The steered drive wheel of a pallet truck hangs in a slewing ring. This plate holds the ring and the steering motor, and passes the wheel's load to the frame. Datum: the steering axis; x forward, y sideways.

- Wheel load: 11.2 kN upward.
- Braking: 4.45 kN at the floor, 351 mm below the rails, along whichever way the wheel points.
- Frame: two rails above the plate, from y = ±265 outward and x = −65 to 65; M12 screws come down at y = ±282, x = −45, 0, 45.
- Slewing ring, below: outer ring 209 to 262 mm, eight M8 on 238 mm, first at 22.5°; 8 mm dowel at y = −119.
- The turning inner ring's screw heads reach 195 mm diameter and rise into the plate's plane.
- Steering gearbox, on top: centre y = 162, pilot 61.9 mm, four M6 at ±32. Its 60 mm pinion is already fitted.
- Two M16 stop posts at x = 58, y = ±144.
- Front wall at x = 155.
- 300 a year.

The wheel pushes this plate up against the rails, so the M12 screws carry none of that load. Braking does pull on them: it tips the plate with 4.45 kN x 351 mm, or 1,560 N m, and the wheel load holds down only 11.2 kN x 65 mm, or 730. The other 830 N m fall on the two end screws, 110 mm from the rails' opposite ends: 3.8 kN each, which a tightened M12 holds easily. I cut the plate from 20 mm S355 by laser, drill and tap the holes, ream the dowel's hole for a press fit, and bore the gearbox seat.

The 200 mm bore clears the turning screw heads by 2.5 mm all round and still leaves the outer ring its full seat. That makes the two limbs beside the bore the weakest place, each 40 mm wide at its middle. With half the load on each side, 5.6 kN x (282 − 76) mm on 80 x 20² / 6 mm³ is about 216 MPa, and about 240 through the nearest screw holes, before the bolted ring helps. Braking with the wheel turned sideways shifts 2.8 kN from one rail to the other and adds about 245 N m at those holes. That makes about 295 MPa, again without the ring's help; S355 of this thickness yields at 345.

The gearbox seat is 62 mm, so the pinion drops through from above. The dowel sits on the line of the gears' centres, where it fixes their distance. The outline is a 140 mm radius with arms tapering to 140 mm at the rails, 15 mm clear of the front wall.

CAD program (FreeCAD, mm):

```python
"""Drive plate."""

import math
import FreeCAD as App
import Part
from FreeCAD import Vector

SIDES = (-1, 1)  # near, far
CLEAR = {3: 3.4, 4: 4.5, 5: 5.5, 6: 6.6, 8: 9, 10: 11, 12: 13.5, 16: 17}
PRESS = 0.02


def sin(angle):
    return math.sin(math.radians(angle))


def cos(angle):
    return math.cos(math.radians(angle))


def polar(radius, angle):
    return radius * cos(angle), radius * sin(angle)


def spoke(radius, angle):
    return Vector(*polar(radius, angle), 0)


def circle_of(diameter, count, first=0):
    return [polar(diameter / 2, first + k * 360 / count) for k in range(count)]


def corners(dx, dy):
    return [(a * dx, b * dy) for a in SIDES for b in SIDES]


def heading(start, end):
    return math.degrees(math.atan2(end[1] - start[1], end[0] - start[0]))


MODULE = 3
RING_TEETH = 90
PINION_TEETH = 18
PINION_Y = MODULE * (RING_TEETH + PINION_TEETH) / 2
OUTER_RING_PCD = 238
OUTER_RING_HOLES = circle_of(OUTER_RING_PCD, 8, 22.5)
RING_DOWEL = (0, -OUTER_RING_PCD / 2)  # on the gears' line of centres, so it fixes their distance
PLATE_T = 20
PLATE_R = 140
PLATE_BORE = 200
SERVO_PILOT_D = 62
SERVO_HOLES = corners(32, 32)
STOP_POSTS = [polar(155, s * 68) for s in SIDES]
PLATE_END = (70, 300)
RAIL_SCREW_X = (-45, 0, 45)
RAIL_SCREW_Y = 282
RAIL_HOLES = [(x, s * RAIL_SCREW_Y) for s in SIDES for x in RAIL_SCREW_X]


def lobes(*circles):
    """The belt round circles (x, y, radius) given anticlockwise; a radius of 0 is a corner."""
    pairs = list(zip(circles, circles[1:] + circles[:1]))
    ways = [flank(a, b) for a, b in pairs]
    edges = []
    for k, (a, b) in enumerate(pairs):
        come, go = ways[k - 1], ways[k]
        if a[2]:
            points = [Vector(a[0], a[1], 0) + spoke(a[2], w) for w in (come, come + (go - come) % 360 / 2, go)]
            edges.append(Part.Arc(*points).toShape())
        start, end = [Vector(c[0], c[1], 0) + spoke(c[2], go) for c in (a, b)]
        edges.append(Part.LineSegment(start, end).toShape())
    return Part.Face(Part.Wire(edges))


def holes(diameter, *points):
    return [Part.makeCylinder(diameter / 2, PLATE_T, Vector(x, y, 0)) for x, y in points]


def flank(one, other):
    """The way that the belt faces between two circles (x, y, radius) of lobes."""
    return heading(one, other) - math.degrees(math.acos((one[2] - other[2]) / math.dist(one[:2], other[:2])))


def make_drive_plate():
    x, y = PLATE_END
    outline = lobes((0, 0, PLATE_R), (x, y, 0), (-x, y, 0), (0, 0, PLATE_R), (-x, -y, 0), (x, -y, 0))
    plate = outline.extrude(Vector(0, 0, PLATE_T))
    return plate.cut([
        *holes(PLATE_BORE, (0, 0)),
        *holes(SERVO_PILOT_D, (0, PINION_Y)),
        *holes(12, *RAIL_HOLES),
        *holes(CLEAR[8], *OUTER_RING_HOLES),
        *holes(8 - PRESS, RING_DOWEL),
        *holes(6, *[(x, PINION_Y + y) for x, y in SERVO_HOLES]),
        *holes(16, *STOP_POSTS),
    ])


result = make_drive_plate()
Part.show(result)
```
